Four short shafts in the wrist each join a mitre gear to a belt pulley, or in one case to a reducer's keyed socket. I want one design for all.

Datum is the crossing point of the gear pair's axes. The gear, bore 35, sits from 33 to 63 and must not move toward the datum. Bearings 6007 (35 x 62 x 14) sit at 64 to 78 and 152 to 166. A seal's lip runs between 144 and 151. The pulley or socket, bore 35, begins at 167.6; the pulley ends at 194 and must be held there. Gear and pulley have 10 mm keyways. Ahead of the gear, stay within 48 diameter and no nearer than 24. Room ends at 201.

Peak torque is 90 N m, and the belt pulls with about 3.3 kN. Everything is fitted from the pulley's end. That makes 800 a year.

Since all parts come on from one end, the other can have a solid collar. It is 42 across and 4 thick, and stops the gear at 33 without a groove in the loaded part.

From there the shaft is turned from C45 to 199. The seats for gear, bearings and pulley are ground to 35.012. Between the bearings the shank is relieved to 34.6, so the inner bearing slides over it freely. The seal runs on a hardened land of 34.9, just under the seats, which passing rings don't scratch.

Circlip grooves at 166 and 194 hold the outer bearing and the pulley. At the first groove the core is 33, and the belt's 3.3 kN with an 18 mm lever bends it at about 17 MPa.

Two keyseats, 25 long and 3.7 deep, carry the torque. The key's flank is the busiest place, with 147 MPa at peak.

CAD program (CadQuery, mm):

```python
"""Stub shaft."""

import cadquery as cq

BEARING_PRESS = 0.012

KEY_L = 25
KEY_W, KEY_H, KEY_DEPTH = 10, 6, 3.7  # DIN 6885-3, low key for 35: width, height, depth in the shaft
GROOVE_D, GROOVE_W = 33, 1.6  # DIN 471, circlip for 35: groove diameter and width

BEARING_W = 14  # 6007
CHEEK_OUT = 158
SLEEVE_FROM = 64
MITRE_FRONT = 33
STUB_D = 35
SLEEVE_TO = CHEEK_OUT + 8
PULLEY_TO = 194
STUB_TO = 199
STUB_KEYS = (MITRE_FRONT + 16, PULLEY_TO - 13)
STUB_SEAT_D, SEAL_LAND_D, RELIEF = STUB_D + BEARING_PRESS, STUB_D - 0.1, 0.4
STUB_BEARING_Z = SLEEVE_TO - BEARING_W
STUB_LAND = (STUB_BEARING_Z - 12, STUB_BEARING_Z)

seat_r = STUB_SEAT_D / 2
relief_r = (STUB_D - RELIEF) / 2
land_r = SEAL_LAND_D / 2

# A taper leads on to each seat, and in from the end.
profile = [
    (0, MITRE_FRONT - 4),
    (20, MITRE_FRONT - 4),
    (21, MITRE_FRONT - 3),
    (21, MITRE_FRONT),
    (seat_r, MITRE_FRONT),
    (seat_r, SLEEVE_FROM + 14),
    (relief_r, SLEEVE_FROM + 14 + 1.6),
    (relief_r, STUB_LAND[0] - 1.2),
    (land_r, STUB_LAND[0]),
    (land_r, STUB_LAND[1] - 0.4),
    (seat_r, STUB_LAND[1]),
    (seat_r, STUB_TO - 1.5),
    (seat_r - 0.3, STUB_TO),
    (0, STUB_TO),
]

piece = cq.Workplane("XZ").polyline(profile).close().revolve(360, (0, 0), (0, 1))

# Circlip grooves
for z in (SLEEVE_TO, PULLEY_TO):
    groove = (
        cq.Workplane("XY", origin=(0, 0, z))
        .circle(GROOVE_D)
        .circle(GROOVE_D / 2)
        .extrude(GROOVE_W)
    )
    piece = piece.cut(groove)

# Key seats
for z in STUB_KEYS:
    key_seat = (
        cq.Workplane("YZ", origin=(STUB_D / 2 - KEY_DEPTH, 0, z))
        .rect(KEY_W, KEY_L)
        .extrude(KEY_DEPTH + 1)
        .edges("|X")
        .fillet(KEY_W / 2 - 0.1)
    )
    piece = piece.cut(key_seat)

result = piece
```
